This wheel steers a pool cleaner. Two water jets take turns to blow it one way and then the other, and it must pull equally well in both.

Heights are from the top of the boss it stands on. A fixed steel axle, 3 mm across, rises from the boss into a ceiling at 17.6 mm. The round case leaves 65 mm of bore. The jets come from below, 12 mm wide, centred about 22 mm from the axle, and rise at 40 degrees to the level, in opposite senses. Their ducts end 0.4 mm below the boss's top.

The wheel drives a 39-tooth gear of module 0.7, 20 degrees, profile shift −0.35, whose axis is 17.15 mm away and whose teeth lie from 7.6 to 13.6 mm high. The ratio is 3.9 to 1. Expect 340 rpm, and 0.0095 N m at stall. It runs in water with fine sand, without grease. Quantity: 50,000 a year.

Equal pull both ways rules out curved vanes. The wheel has 24 straight radial ones, 1.2 mm thick at the underside, between a ring of 17.5 mm radius and a rim 1.6 mm thick. The pockets go right through, so water enters below and leaves above. They reach from 17.5 to 29.4 mm from the axle, and so cover nearly all of the jets' width.

It is 62 mm across in the 65 mm case and 6 mm thick. Acetal runs on steel in water without grease, and one moulding makes wheel and pinion together.

The ratio asks for 10 teeth. So few would be undercut, so the profile is shifted by +0.35, which matches the gear's −0.35 and keeps the centre distance. At stall a tooth carries 0.0095 / 0.0035 = 2.7 N, which is little for 5 mm of face.

A neck above the teeth ends 0.4 mm under the ceiling, so the wheel can't climb out of mesh. The bore is tightest, 3.16 mm, at the wheel's upper face and opens both ways for the mould's pins. The middle is hollowed to a 2 mm web.

CAD program (CadQuery, mm):

```python
"""Steering turbine."""

import math
import cadquery as cq

DRAFT = 0.7
FINE_DRAFT = 0.55
WALL = 3
ROOT_FILLET = WALL / 4
DECK_Z = 124
PINION_TEETH = 10
PINION_SHIFT = 0.35
STEER_R = 31
STEER_RING_R = 17.5
STEER_VANES = 24
STEER_Z = 103.5
STEER_HEIGHT = 6
STEER_MODULE = 0.7
STEER_AXLE_D = 3
DRIVE_GEAR_Z = 111
BACKLASH = 0.18  # of the module


def sin(degrees):
    return math.sin(math.radians(degrees))


def cos(degrees):
    return math.cos(math.radians(degrees))


def tan(degrees):
    return math.tan(math.radians(degrees))


def polar(r, degrees):
    return (r * cos(degrees), r * sin(degrees))


def lean(height, draft=DRAFT):
    return abs(height) * tan(draft)


CEILING_Z = DECK_Z - WALL


def post(d, z0, z1, draft=DRAFT):
    """A round of diameter d at z0, narrowing toward z1."""
    radii = (d / 2, d / 2 - lean(z1 - z0, draft))
    low, high = radii if z1 > z0 else radii[::-1]
    return cq.Workplane(obj=cq.Solid.makeCone(low, high, abs(z1 - z0), cq.Vector(0, 0, min(z0, z1))))


def gear(module, teeth, shift, z0, z1):
    """A spur gear of 20 degrees, with a tooth on +x."""
    pitch = module * teeth / 2
    base, root, tip = pitch * cos(20), pitch - module * (1.25 - shift), pitch + module * (1 + shift)
    half_tooth = (math.pi / 2 + 2 * shift * tan(20) - BACKLASH / 2) / teeth + tan(20) - math.radians(20)
    (start, foot), (middle, waist), (tip, crest) = [
        (r, math.degrees(half_tooth - math.tan(math.acos(base / r)) + math.acos(base / r)))
        for r in (base, 0.6 * base + 0.4 * tip, tip)
    ]
    step = 360 / teeth
    profile = cq.Workplane("XY", origin=(0, 0, z0)).moveTo(*polar(root, -foot))
    for k in range(teeth):
        at = k * step
        if k:
            profile = profile.lineTo(*polar(root, at - foot))
        profile = (
            profile.lineTo(*polar(start, at - foot))
            .threePointArc(polar(middle, at - waist), polar(tip, at - crest))
            .lineTo(*polar(tip, at + crest))
            .threePointArc(polar(middle, at + waist), polar(start, at + foot))
            .lineTo(*polar(root, at + foot))
        )
    return profile.close().extrude(z1 - z0)


def vane_pocket(inner, outer, half_wall):
    """The gap between two vanes, on +x, narrowing upward."""
    a, b = (180 / STEER_VANES - math.degrees(math.asin(half_wall / r)) for r in (inner, outer))
    sketch = (
        cq.Sketch()
        .segment(polar(inner, -a), polar(outer, -b))
        .arc(polar(outer, -b), (outer, 0), polar(outer, b))
        .segment(polar(outer, b), polar(inner, a))
        .arc(polar(inner, a), (inner, 0), polar(inner, -a))
        .assemble()
        .vertices()
        .fillet(ROOT_FILLET)
    )
    return cq.Workplane("XY").placeSketch(sketch).extrude(STEER_HEIGHT + 1, taper=DRAFT)


teeth_z, top = DRIVE_GEAR_Z - STEER_Z, CEILING_Z - 0.3 - STEER_Z

pocket = vane_pocket(STEER_RING_R, STEER_R - 1.6, 0.6).val()
pockets = cq.Workplane("XY").polarArray(0, 0, 360, STEER_VANES).eachpoint(lambda loc: pocket.moved(loc))

recess_z = STEER_HEIGHT - 2
turbine = (
    post(2 * STEER_R, STEER_HEIGHT, 0)
    .cut(pockets)
    .cut(post(2 * (STEER_RING_R - 1.6), 0, recess_z))
    .union(post(6.8, recess_z, 0))
    .edges(
        cq.selectors.BoxSelector(
            (-STEER_R, -STEER_R, recess_z - 0.1), (STEER_R, STEER_R, recess_z + 0.1), boundingbox=True
        )
    )
    .fillet(ROOT_FILLET)
    .union(post(9.6, STEER_HEIGHT, teeth_z - 0.7))
    .union(gear(STEER_MODULE, PINION_TEETH, PINION_SHIFT, teeth_z - 0.7, teeth_z + 5))
    .union(post(5.4, teeth_z + 5, top))
)
for end in (0, top):
    turbine = turbine.cut(
        post(STEER_AXLE_D + 0.16 + 2 * lean(end - STEER_HEIGHT, FINE_DRAFT), end, STEER_HEIGHT, FINE_DRAFT)
    )

result = turbine
```
